- Carries the controls and two pull handles on the front of a robot cart.
- Datum: the middle of the cart's front panel, 800 mm above the floor.
- Three push buttons and, at the right end of the row, an emergency stop button, all for standard 22.5 mm holes, with bezels 29 mm across, used with gloves. Their nuts, 31 mm over the corners, have an opening in the panel of 252 x 34 mm, centred on the datum.
- Two bow handles with M5 threads 112 mm apart, centred 260 mm to each side. The panel has 12 mm holes behind their screws.
- Threaded M5 blocks behind the panel, at 186 and 334 mm to each side.
- The deck begins 25 mm above the datum, a large opening 112 mm below.
- 300 N pull on each handle.
- 300 a year.

Buttons and handles go on one strip, so they can be fitted and wired on the bench and screwed to the cart as a unit. A flat piece of 2 mm DC01 does this, laser cut and powder coated, with no bends.

It is 690 x 46 mm, which covers the panel's openings and stops 2 mm under the deck. The four button holes are 72 mm apart. That leaves 43 mm between bezels, enough for a gloved finger, and the nuts stay inside the panel's opening.

The handles' pull should not cross the strip's middle. Each handle screw lies only 18 mm from a screw that enters a block: 150 N x 18 mm is 2.7 N m. Beside a 5.5 mm hole the section modulus is 40.5 x 2² / 6 = 27 mm³, so the stress is 100 MPa. Eight such holes take handles and blocks.

CAD program (build123d, mm):

```python
"""Control strip."""

from collections import namedtuple
from build123d import *

Thread = namedtuple("Thread", "pitch core clear head key sink")
METRIC = {
    3: Thread(0.5, 2.5, 3.4, 5.5, 2.5, 6.5),
    4: Thread(0.7, 3.3, 4.5, 7, 3, 7.5),
    5: Thread(0.8, 4.2, 5.5, 8.5, 4, 9.5),
    6: Thread(1, 5, 6.6, 10, 5, 11),
    8: Thread(1.25, 6.8, 9, 13, 6, 14),
    12: Thread(1.75, 10.2, 13.5, 18, 10, 20),
    16: Thread(2, 14, 17.5, 24, 14, 26),
}
SKIN_T = 2
STRIP = (690, 46)
BUTTONS_X = (-108, -36, 36, 108)
BUTTON_HOLE = 22.5  # IEC 60947-5-1
HANDLE_X, HANDLE_HOLES = 260, 112
BLOCK_SCREWS = 148
STRIP_SCREWS_X = [side * HANDLE_X + end * BLOCK_SCREWS / 2 for side in (-1, 1) for end in (-1, 1)]
HANDLE_SPOTS = [(side * HANDLE_X + end * HANDLE_HOLES / 2, 0) for side in (1, -1) for end in (1, -1)]

with BuildPart() as strip:
    with BuildSketch():
        RectangleRounded(*STRIP, 4)
        with Locations(*[(x, 0) for x in BUTTONS_X]):
            Circle(BUTTON_HOLE / 2, mode=Mode.SUBTRACT)
        with Locations(*HANDLE_SPOTS, *[(x, 0) for x in STRIP_SCREWS_X]):
            Circle(METRIC[5].clear / 2, mode=Mode.SUBTRACT)
    extrude(amount=SKIN_T)

result = strip.part
```
